- Inside a thruster's tubular aluminium housing, this part takes the screws that hold the housing to its neck above.
- Datum: the housing's axis and middle. The bore is 282 mm across.
- Two upright M8 stainless screws come through the top, 17 mm either side of the centre line and 58 mm from the middle. Their tips end 130.8 mm above the axis.
- Room: along the axis from the cast winding's face at 50 to the housing's end at 73.5; below, a bearing 244 mm across. The ring between them can be notched, but must slide out with this part in place.
- Thrust pulls the two screws with 2.4 kN together.
- It also passes the anode's protective current from the bare bore to the screws.
- Sea water reaches it. 300 a year, two in each pod.

Threads in the thin housing would be too short, so a loose bar behind the wall takes them. I use 316, like the screws: it holds an M8 thread well, resists the sea and conducts the anode's current.

The bar is 50 mm wide and 15 mm long along the axis. Its back is milled to the bore's own 141 mm radius, so the screws draw it flat against the wall, which spreads the pull and makes the electrical contact. The other side is a plain flat 130.5 mm above the axis. That is just below the screw tips, so nothing sticks out to catch the ring as it slides past.

The bar is 10.5 mm thick in the middle and about 9.5 mm at the screws. The M8 threads go right through and engage over about 9 mm, more than one diameter. 1.2 kN a screw is light for that.

The part in build123d (millimetres):

```python
"""Anchor bar. It lies against the housing's bore and takes two of the screws that clamp the housing to its neck.

Z runs along the housing's axis and Y points up; z = 0 is the bar's own middle, which sits 58 mm from the housing's middle.
"""

from build123d import *

MOUNT_R = 141
SOCKET_SCREW_X = 17
ANCHOR_LENGTH = 50
ANCHOR_WIDTH = 15
ANCHOR_Y = 130.5
UPRIGHT = Rot(-90, 0, 0)


def anchor_face():
    with BuildSketch(mode=Mode.PRIVATE) as sketch:
        Circle(MOUNT_R)
        with Locations((0, ANCHOR_Y)):
            Rectangle(ANCHOR_LENGTH, MOUNT_R, align=(Align.CENTER, Align.MIN), mode=Mode.INTERSECT)
    return sketch.sketch


with BuildPart() as part:
    extrude(anchor_face(), ANCHOR_WIDTH / 2, both=True)
    with Locations(*[Pos(s * SOCKET_SCREW_X, MOUNT_R) * UPRIGHT for s in (-1, 1)]):
        Hole(8 / 2)

result = part.part
```
